This body joins a robot's forearm to its tilting wrist head. Origin: wrist centre; X toward the tool, Y along the tilt axis.

- Roll reducer: output face at X −379, 166 spigot 8 high that enters this body by 5, twelve M10 on a 146 circle. The case behind it stands still; the key for its twenty M8 screws, on a 214 circle, passes this body.
- Tilt reducer: output face at Y +116, twenty M8 on a 148 circle.
- Three bearing cartridges, 95 in diameter with 122 rims. One lies on X, its rim seated at X −342. Two are parallel to Y, at X −236 and 0, seated at Y −106. The last also carries the head's second bearing.
- Two toothed belts link those two, beyond Y −120; they need a closed, accessible room.
- The head, 118 in radius with a gauge lug out to 125, tilts ±125° with a nose of radius 100.
- Two buffers, 50 across on M8 studs, stop the nose 1° past either end.
- Each belt has an idler on an M8 screw. A cap in an 80 bore centres the tilt reducer.
- The gears run in grease, behind two M16x1.5 plugs.
- Gauge pins set the zero of both axes: one is held in the tilt cheek, the other drops into a notch in the neck. A user's hose holder takes M6 screws.
- Peak torque: 3.4 kN m roll, 3.1 tilt.
- Every kilogram loads the shoulder. 50 a year.

The head needs support on both sides, so the body is a fork with one cheek for the tilt reducer and one for the belts. One casting holds both cheeks in line without a bolted joint. A356-T6 keeps it light, and sand cores form the gear rooms at a volume that pays for no die.

The cheeks stand 220 apart. The crotch comes to 142 from the tilt axis, 24 clear of the head and 17 clear of its lug, and falls away in a V so that the nose can swing back.

The tilt cheek is 25 thick under its screws. At 3.1 kN m each of the twenty carries 2.1 kN by friction. The roll screws get threads 28 deep, as the metal is soft.

The belt cheek is an open trough with a 15 mm rim for a screwed cover. Only the cartridge on the tilt axis carries the head, so it gets a close 95 seat; the other two have 95.1.

The part in build123d (millimetres):

```python
"""Fork. A4 is the roll axis, A5 the tilt axis."""

import math
from bisect import bisect
from collections import namedtuple
from functools import cache
from itertools import accumulate
from build123d import *

FOREARM_LENGTH = 1100
A5_RANGE = (-125, 125)
FORK_CLOCK = 180
SNUG = 0.02  # on the diameter of the roll reducer's seat
FINE = 1.5  # pitch of the grease plugs
COARSE = {3: 0.5, 4: 0.7, 5: 0.8, 6: 1, 8: 1.25, 10: 1.5, 12: 1.75, 16: 2, 20: 2.5, 24: 3}
CORE = {3: 2.5, 4: 3.3, 5: 4.2, 6: 5, 8: 6.8, 10: 8.5, 12: 10.2, 16: 14, 20: 17.5, 24: 21}
CLEAR = {3: 3.4, 4: 4.5, 5: 5.5, 6: 6.6, 8: 9, 10: 11, 12: 13.5, 16: 17.5, 20: 22, 24: 25}
DRILL_POINT, LEAD_IN = 118, 0.8
TOOLING_HOLE = 8  # large pieces are screwed to the machine's table through these
FACING = {"+Z": Rot(0, 0, 0), "-Z": Rot(180, 0, 0), "+X": Rot(0, 90, 0), "-X": Rot(0, -90, 0), "+Y": Rot(-90, 0, 0), "-Y": Rot(90, 0, 0)}
ON_FOOT = (Align.CENTER, Align.CENTER, Align.MIN)
Holes = namedtuple("Holes", "kind spots d depth pitch", defaults=[0])


def at(way, x=0, y=0, z=0):
    """A place on a face that looks that way."""
    return Pos(x, y, z) * FACING[way]


def polar(r, degrees):
    return r * math.cos(math.radians(degrees)), r * math.sin(math.radians(degrees))


def ring(place, circle, count, start=0):
    return [place * Pos(*polar(circle / 2, start + k * 360 / count)) for k in range(count)]


def radial(r, z, angles, lean=0):
    """Places on a drum about Z, looking outward."""
    return [Rot(0, 0, a) * Pos(r, 0, z) * Rot(0, 90 - lean, 0) for a in angles]


def deeper(spots, by):
    return [spot * Pos(0, 0, -by) for spot in spots]


def within(frames, spots):
    return [frame * spot for frame in (frames if isinstance(frames, list) else [frames]) for spot in spots]


def drilled(spots, d, depth):
    return Holes("drill", spots, d, depth)


def passing(spots, thread, wall):
    """Clearance holes through a wall."""
    return Holes("drill", spots, CLEAR[thread], wall + 1)


def tapped(spots, thread, depth):
    return Holes("tap", spots, thread, depth)


def tapped_through(spots, thread, wall, pitch=0):
    return Holes("tap", spots, thread, wall + 2.5 * COARSE[thread], pitch)


def bored(spot, d, depth):
    """A seat with a lead-in."""
    return Holes("bore", spot if isinstance(spot, list) else [spot], d, depth)


def corners(points):
    """An outline in which a point's third number is the chamfer at that corner."""
    out = []
    for before, point, after in zip([points[-1], *points[:-1]], points, [*points[1:], points[0]]):
        if len(point) == 2:
            out.append(point)
            continue
        for other in (before, after):
            share = point[2] / math.dist(point[:2], other[:2])
            out.append((point[0] + (other[0] - point[0]) * share, point[1] + (other[1] - point[1]) * share))
    return out


def outline(points, plane=Plane.XY):
    """A face in which a point's third number is the radius at that corner."""
    face = Face(Wire.make_polygon([p[:2] for p in points]))
    if face.normal_at().Z < 0:
        face = Face(Wire.make_polygon([p[:2] for p in points[::-1]]))
    for x, y, radius in (p for p in points if len(p) == 3):
        face = face.fillet_2d(radius, [face.vertices().sort_by_distance((x, y, 0))[0]])
    return plane * face


def turn(profile, place=Pos(), mode=Mode.ADD):
    """Revolves a half section of (radius, height) points about the place's axis."""
    revolve(place * outline(corners(profile), Plane.XZ), Axis.Z.located(place), mode=mode)


def boss(spots, d, height, mode=Mode.ADD):
    with Locations(*(spots if isinstance(spots, list) else [spots])):
        Cylinder(d / 2, height, align=ON_FOOT, mode=mode)


def pilot_hole(holes):
    """Diameter and full depth of the drill that goes before a tap or reamer."""
    if holes.kind == "tap":
        return holes.d - holes.pitch if holes.pitch else CORE[holes.d], holes.depth + 2 * COARSE[holes.d]
    return holes.d - (0.2 if holes.d < 13 else 0.25) * (holes.kind == "ream"), holes.depth


def hole_section(holes):
    r, depth = holes.d / 2, holes.depth
    if holes.kind == "sink":
        return [(0, 0), (r, 0), (r, -depth), (0, -depth)]
    if holes.kind == "bore":
        return [(0, 0), (r + LEAD_IN, 0), (r, -LEAD_IN), (r, -depth), (0, -depth)]
    core, end = pilot_hole(holes)
    step = [(core / 2, -depth), (core / 2, -end)] if end > depth else []
    return [(0, 1), (r, 1), (r, -depth), *step, (0, -end - core / 2 / math.tan(math.radians(DRILL_POINT / 2)))]


def cut(*patterns):
    for holes in patterns:
        tool = Solid.revolve(outline(hole_section(holes), Plane.XZ), 360, Axis.Z)
        add([spot * tool for spot in holes.spots], mode=Mode.SUBTRACT, clean=False)


def stadium(plane, a, b, radius):
    """A face round the line from a to b."""
    with BuildSketch(plane, mode=Mode.PRIVATE) as sketch:
        SlotCenterPoint(((a[0] + b[0]) / 2, (a[1] + b[1]) / 2), b, 2 * radius)
    return sketch.sketch


def pad(plane, xs, ys, radius):
    return outline([(xs[0], ys[0], radius), (xs[1], ys[0], radius), (xs[1], ys[1], radius), (xs[0], ys[1], radius)], plane)


def rib(x, y0, y1, z0, z1, n, mid, slope, side):
    """The outline across X at x: y0 to y1 wide at height mid, z0 to z1 high. n: 2 an ellipse, 3 full, 6 nearly square; (above, below) if they differ. Both halves lean in from mid by slope, the draft."""
    y, half, edges = (y0 + y1) / 2, (y1 - y0) / 2, []
    for high, power in zip((z1 - mid, z0 - mid), n if isinstance(n, tuple) else (n, n)):
        if abs(high) < 1e-6:
            edges.append(Edge.make_line((x, y1, mid), (x, y0, mid)))
            continue
        lean = min(slope * abs(high), 0.6 * half)
        turns = [k * math.pi / 400 for k in range(401)]
        rise = [abs(math.sin(t)) ** (2 / power) if 0 < k < 400 else 0 for k, t in enumerate(turns)]
        fine = [Vector(x, y + (half - lean * r) * math.copysign(abs(math.cos(t)) ** (2 / power), math.cos(t)), mid + high * r) for t, r in zip(turns, rise)]
        run = [0, *accumulate((b - a).length for a, b in zip(fine, fine[1:]))]
        spots = [(bisect(run, s := run[-1] * k / 12) - 1, s) for k in range(1, 12)]
        points = [fine[0], *(fine[i] + (fine[i + 1] - fine[i]) * ((s - run[i]) / (run[i + 1] - run[i])) for i, s in spots), fine[-1]]
        ways = [Vector(0, -lean, way * high).normalized() * (run[-1] / 12) for way in (1, -1)]
        edges.append(Edge.make_spline(points, ways, parameters=list(range(13)), scale=False))
    return Wire([edges[side < 0], Edge.make_line((x, y0, mid), (x, y1, mid))] if side else edges)


def rounded(s, depth, how):
    """Rows that close the end s over depth: a "dome", a barrel about "y" or "z" (which narrows at its tip, for draft), or "flat" with an edge of that radius."""
    x, y0, y1, z0, z1, n, mid = s
    y, out = (y0 + y1) / 2, []
    for f in (0.12, 0.2, 0.3, 0.4, 0.5, 0.6, 0.7, 0.8, 0.87, 0.93, 0.97, 0.99, 1):
        fy, fz = {"dome": (f, f), "y": (1, f), "z": (f, 1 - (1 - f) ** 4 * 1.3), "flat": (1, 1)}[how]
        edge = abs(depth) * (1 - f) * (how == "flat")
        out.append((x + depth * (1 - math.sqrt(1 - f * f)), y + (y0 - y) * fy + edge, y + (y1 - y) * fy - edge, mid + (z0 - mid) * fz + edge, mid + (z1 - mid) * fz - edge, n, mid))
    return out


def even(rows):
    """Rows at even steps, on curves that pass through the given ones and never overshoot them: a loft through uneven sections bulges."""
    flat = [(*r[:5], *(r[5] if isinstance(r[5], tuple) else (r[5], r[5])), r[6]) for r in rows]
    steps = [math.hypot(b[0] - a[0], max(abs(v - u) for u, v in zip(a[1:5], b[1:5]))) for a, b in zip(flat, flat[1:])]
    rates = [[(v - u) / h for u, v in zip(a, b)] for a, b, h in zip(flat, flat[1:], steps)]
    slopes = [rates[0], *([2 * p * q / (p + q) if p * q > 0 else 0 for p, q in zip(a, b)] for a, b in zip(rates, rates[1:])), rates[-1]]
    out, count = [], min(max(round(sum(steps) / 15), 20), 40)
    for i in range(count):
        s, k = i * sum(steps) / (count - 1), 0
        while k < len(steps) - 1 and s > steps[k]:
            s, k = s - steps[k], k + 1
        t, h = s / steps[k], steps[k]
        r = [(1 + 2 * t) * (1 - t) ** 2 * a + t * (1 - t) ** 2 * h * p + t * t * (3 - 2 * t) * b + t * t * (t - 1) * h * q for a, b, p, q in zip(flat[k], flat[k + 1], slopes[k], slopes[k + 1])]
        out.append((*r[:5], (r[5], r[6]), r[7]))
    return out


def laid(rows, wall, start, end, past):
    rows = [(*r[:5], r[5] if len(r) > 5 else 2.5, r[6] if len(r) > 6 else (r[3] + r[4]) / 2) for r in rows]
    if wall:
        slope = lambda k, i: (rows[min(k + 1, len(rows) - 1)][i] - rows[max(k - 1, 0)][i]) / (rows[min(k + 1, len(rows) - 1)][0] - rows[max(k - 1, 0)][0])
        rows = [(r[0], *(r[i] + wall * math.hypot(1, slope(k, i)) * (1 if i % 2 else -1) for i in range(1, 5)), *r[5:]) for k, r in enumerate(rows)]
    for way, how in ((1, start), (-1, end)):
        first, rest = (rows[0], rows[1:]) if way > 0 else (rows[-1], rows[-2::-1])
        first = (first[0] + way * (wall if how else -past * bool(wall)), *first[1:])
        rows = ((rounded(first, way * max(how[0] - wall, 1), how[1]) if how else [first]) + rest)[::way]
    return even(rows)


def body(rows, wall=0.0, start=None, end=None, side=0, past=1.0, draft=1.5, at=Plane.XY):
    """A smooth solid along X through rows (x, y0, y1, z0, z1, n, mid); n and mid may be left off; mid = z0 (a flat bottom) is for solid bodies with square or dome ends only.
    start, end: (depth, "dome", "y", "z" or "flat") closes that end inside the first or last x, round or with an edge radius, and the next row lies further in than depth; None cuts it square and leaves it open.
    With wall: the room inside, which runs past an open end. side: 1 or -1 gives only what lies above or below mid; a room then reaches 1 past it, so that a half shell is the one less the other. at: where X, Y and Z lie."""
    rows = [(*r[:6], r[6] - side * bool(wall)) for r in laid(rows, wall, start, end, past)]
    near = [(rows[max(k - 1, 0)], rows[min(k + 1, len(rows) - 1)]) for k in range(len(rows))]
    steep = [min(math.hypot(1, max(abs(b[1] - a[1]), abs(b[2] - a[2])) / (b[0] - a[0])), 4) for a, b in near]
    return Solid.make_loft([at * rib(*r, math.tan(math.radians(draft)) * s, side) for r, s in zip(rows, steep)])


Buffer = namedtuple("Buffer", "d height thread stud")
STOP_BUFFER = Buffer(50, 10, 8, 10)
OVERRUN = 1  # degrees from the end of a range to its buffer
Gauge = namedtuple("Gauge", "spot reach")
SHORT_REACH = 32
MIDDLE_REACH = 65
GAUGE_GAP = 1
GAUGE_HOLDER = (26, 62, 6)
GAUGE_HOLDER_SCREWS = [Pos(0, y) for y in (-24, 24)]
GAUGE_FOOT = (-70, -40)


def buffer_holes(spots):
    return tapped(spots, STOP_BUFFER.thread, STOP_BUFFER.stud + 2)


def holder_holes(gauge, wall):
    seat = gauge.spot * Pos(0, 0, -GAUGE_HOLDER[2])
    return [drilled([seat], 12.5, wall + 1), tapped(within(seat, GAUGE_HOLDER_SCREWS), 5, 8)]


def notch(gauge, frame=Pos()):
    """Frame: where the gauge's link stands when it is mastered."""
    return drilled(deeper([frame * gauge.spot], gauge.reach + GAUGE_GAP), 6, 1)


def holder_recess(gauge, room):
    x, y = (side / 2 + room for side in GAUGE_HOLDER[:2])
    extrude(gauge.spot * pad(Plane.XY.offset(-GAUGE_HOLDER[2]), (-x, x), (-y, y), 6 + room), 25, mode=Mode.SUBTRACT)


Reducer = namedtuple("Reducer", "carrier body rim start flange height case_bolts carrier_bolts hollow face_ring")
Bolts = namedtuple("Bolts", "thread circle angles")


def evenly(count):
    return [(k + 0.5) * 360 / count for k in range(count)]


A4_REDUCER = Reducer(166, 188, 236, 8, (8, 31), 85, Bolts(8, 214, evenly(20)), Bolts(10, 146, evenly(12)), 72, None)
A5_REDUCER = Reducer(166, 184, 224, 4, (28, 46), 60, Bolts(8, 204, evenly(20)), Bolts(8, 148, evenly(20)), 32, 90)


def bolt_ring(bolts, place):
    return [place * Pos(*polar(bolts.circle / 2, a)) for a in bolts.angles]


def carrier_screws(reducer, place, wall):
    return bolt_ring(reducer.carrier_bolts, place * at("-Z", z=-wall))


IDLER_LENGTH = 27
IDLER_RISE = 30.5
IDLER_THROW = 2.5
IDLER_FOOT = 123.5
IDLER_SHIFT = 25  # each way from the middle of the belts, so that each idler has its own screw
MITRE_X = -236  # from the wrist centre
CARTRIDGE_D, CARTRIDGE_Z, CARTRIDGE_SEAT, CARTRIDGE_RIM = 95, (64, 114), 106, 122
A4_FACE, A4_PILOT = 721, 5
CARTRIDGE_SCREWS = ring(Pos(0, 0, CARTRIDGE_Z[1]), 109, 4, 45)
WRIST_BODY_FRONT = A4_FACE - A4_REDUCER.flange[1]
WRIST_GAUGE_ANGLE = 54
FORK_R = 96
A4_GAUGE = Gauge(radial(FORK_R + GAUGE_GAP + SHORT_REACH, WRIST_BODY_FRONT - GAUGE_FOOT[1], [WRIST_GAUGE_ANGLE])[0] * Rot(0, 0, 180), SHORT_REACH)
FORK_SEAT = A4_FACE - FOREARM_LENGTH
FORK_REAR = FORK_SEAT - A4_PILOT
FORK_ROWS = [(-335, -92, 92, -92, 92, 2, 0), (-295, -112, 104, -94, 94, 2.6, 0), (-230, -140, 124, -94, 94, 4, 0), (-130, -146, 143, -94, 94, 5.5, 0), (0, -146, 148, -93, 93, 6, 0)]
FORK_GAP = [(120, -130), (-229, -130), (-142, -12, 30), (-142, 12, 30), (-229, 130), (120, 130)]
BELT_CHEEK = -104
BELT_FLOOR = -120
BELT_RIM = -179
BELT_CASE_R = 79
BELT_POCKET_R = 64
A5_FACE, CHEEK_FACE, CHEEK_RECESS, CHEEK_BORE = 116, 152, 11, 80
SWING_R = 118
SWING_SIDE = -88
NOSE_R = 100
SWING_FACE = A5_FACE - A5_REDUCER.flange[1]
A5_PLACE = at("-Y", y=A5_FACE)
CARTRIDGES = [at("-X", MITRE_X), at("-Y", MITRE_X), at("-Y")]
CARTRIDGE_BORES = [(CARTRIDGE_D + 0.1, 48)] * 2 + [(CARTRIDGE_D, 18)]  # the third cartridge is a trunnion of A5, and sits in an H7 seat
A4_CARRIER_SCREWS = bolt_ring(A4_REDUCER.carrier_bolts, at("-X", FORK_SEAT - A4_REDUCER.height))
CHEEK_WALL = CHEEK_FACE - CHEEK_RECESS - A5_FACE
A5_CARRIER_SCREWS = carrier_screws(A5_REDUCER, A5_PLACE, CHEEK_WALL)
CHEEK_CAP_PLACE = at("+Y", y=CHEEK_FACE - CHEEK_RECESS)
CHEEK_CAP_SCREWS = ring(Pos(0, 0, 5), 100, 4, 45)
COVER_RING = (BELT_CASE_R + BELT_POCKET_R) / 2
COVER_SCREWS = [at("-Y", x, BELT_RIM - 5, z) for x, z in (
    *(polar(COVER_RING, a) for a in range(-90, 91, 45)), *((MITRE_X - x, z) for x, z in (polar(COVER_RING, a) for a in range(-90, 91, 45))),
    *((MITRE_X * k / 4, side * COVER_RING) for k in (1, 2, 3) for side in (-1, 1)))]
NOSE_PAD = NOSE_R + 2
A5_BUFFERS = [Rot(0, end - side * OVERRUN, 0) * at(way, 128, 0, side * (NOSE_PAD + STOP_BUFFER.height)) for end, side, way in zip(A5_RANGE, (1, -1), ("-Z", "+Z"))]
FORK_PLUGS = [at(way, -260, 10, side * 94) for way, side in (("+Z", 1), ("-Z", -1))]
FORK_MOUNTS = [spot for y in (-26, 44) for spot in ring(Pos(-246, y, 94), 24, 3)]  # for a user's hose holder
A5_GAUGE = Gauge(at("+Y", -SWING_R, SWING_FACE + GAUGE_GAP + MIDDLE_REACH), MIDDLE_REACH)
IDLER_SPOTS = [at("-Y", MITRE_X / 2 + side * IDLER_SHIFT, -IDLER_FOOT - step, IDLER_RISE) * Rot(0, 0, turn_by) for side, step, turn_by in ((-1, 0, 0), (1, IDLER_LENGTH, 180))]
IDLER_POSTS, IDLER_BOSS = within(IDLER_SPOTS, [Pos(IDLER_THROW, 0)]), 26
FORK_TOOLING = drilled([*FORK_PLUGS, Pos(-156, -60, 20)], TOOLING_HOLE, 42)
FORK_SEATS = [
    bored(at("-X", FORK_REAR), A4_REDUCER.carrier + SNUG, A4_PILOT), bored(at("-X", FORK_SEAT), CARTRIDGE_RIM + 1, MITRE_X - CARTRIDGE_SEAT - FORK_SEAT),
    *(bored(place * Pos(0, 0, -BELT_FLOOR), CARTRIDGE_RIM + 1, -BELT_FLOOR - CARTRIDGE_SEAT) for place in CARTRIDGES[1:]),
    *(bored(place * Pos(0, 0, CARTRIDGE_SEAT), *bore) for place, bore in zip(CARTRIDGES, CARTRIDGE_BORES)),
    bored(at("+Y", y=CHEEK_FACE), 170, CHEEK_RECESS), bored(CHEEK_CAP_PLACE, CHEEK_BORE, CHEEK_WALL + 3),
]
FORK_HOLES = [
    tapped(deeper(A4_CARRIER_SCREWS, A4_REDUCER.height), 10, 28), tapped(within(CARTRIDGES, deeper(CARTRIDGE_SCREWS, 8)), 5, 10), passing(A5_CARRIER_SCREWS, 8, CHEEK_WALL),
    tapped(within(CHEEK_CAP_PLACE, deeper(CHEEK_CAP_SCREWS, 5)), 5, 13), tapped(deeper(COVER_SCREWS, 5), 5, 13),
    buffer_holes(A5_BUFFERS), tapped_through(FORK_PLUGS, 16, 30, FINE), *holder_holes(A5_GAUGE, 14), tapped_through(IDLER_POSTS, 8, IDLER_FOOT + BELT_CHEEK),
    notch(A4_GAUGE, Rot(FORK_CLOCK, 0, 0) * at("+X", -FOREARM_LENGTH)), tapped(FORK_MOUNTS, 6, 12),
]


@cache
def fork_casting():
    with BuildPart() as fork:
        add(body(FORK_ROWS))
        turn([(0, FORK_REAR), (FORK_R, FORK_REAR), (FORK_R, -356), (FORK_R - 2, -353), (FORK_R, -350), (FORK_R, -318), (80, -300), (0, -300)], FACING["+X"])
        turn([(0, -148), (FORK_R, -148, 14), (FORK_R, CHEEK_FACE, 5), (0, CHEEK_FACE)], FACING["+Y"])
        extrude(stadium(Plane.XZ.offset(-BELT_RIM), (MITRE_X, 0), (0, 0), BELT_CASE_R), BELT_RIM + 40)
        extrude(outline(FORK_GAP, Plane.XZ.offset(-A5_FACE)), A5_FACE - BELT_CHEEK, mode=Mode.SUBTRACT)
        turn([(0, BELT_CHEEK), (74, BELT_CHEEK), (70, SWING_SIDE - 2), (0, SWING_SIDE - 2)], FACING["+Y"])
        extrude(stadium(Plane.XZ.offset(-BELT_FLOOR), (MITRE_X, 0), (0, 0), BELT_POCKET_R), 70, mode=Mode.SUBTRACT)
        for post in IDLER_POSTS:
            boss(post * FACING["-Z"], IDLER_BOSS, BELT_FLOOR - post.position.Y + 1)
        boss(A5_BUFFERS, STOP_BUFFER.d + 4, STOP_BUFFER.height, Mode.SUBTRACT)
        boss(bolt_ring(A4_REDUCER.case_bolts, at("+X", FORK_REAR)), 27, 26, Mode.SUBTRACT)  # flutes for the key of the A4 screws
        holder_recess(A5_GAUGE, 4)
        boss(within(FORK_TOOLING.spots[-1], [Pos(), at("-Z", z=2 - FORK_TOOLING.depth)]), 16, 30, Mode.SUBTRACT)  # seats of the tooling screw
        turn([(0, -48), (50, -48), (66, -28), (66, 60, 10), (0, 60)], CARTRIDGES[0], Mode.SUBTRACT)  # gear room
        turn([(0, -85), (52, -85, 15), (52, 60), (0, 60)], CARTRIDGES[1], Mode.SUBTRACT)
        turn([(0, 30), (32, 30), (32, 110, 14), (0, 110)], at("+Y", MITRE_X + 46), Mode.SUBTRACT)
    return fork.part


with BuildPart() as fork:
    add(fork_casting())
    cut(FORK_TOOLING, *FORK_SEATS, *FORK_HOLES)

result = fork.part
```
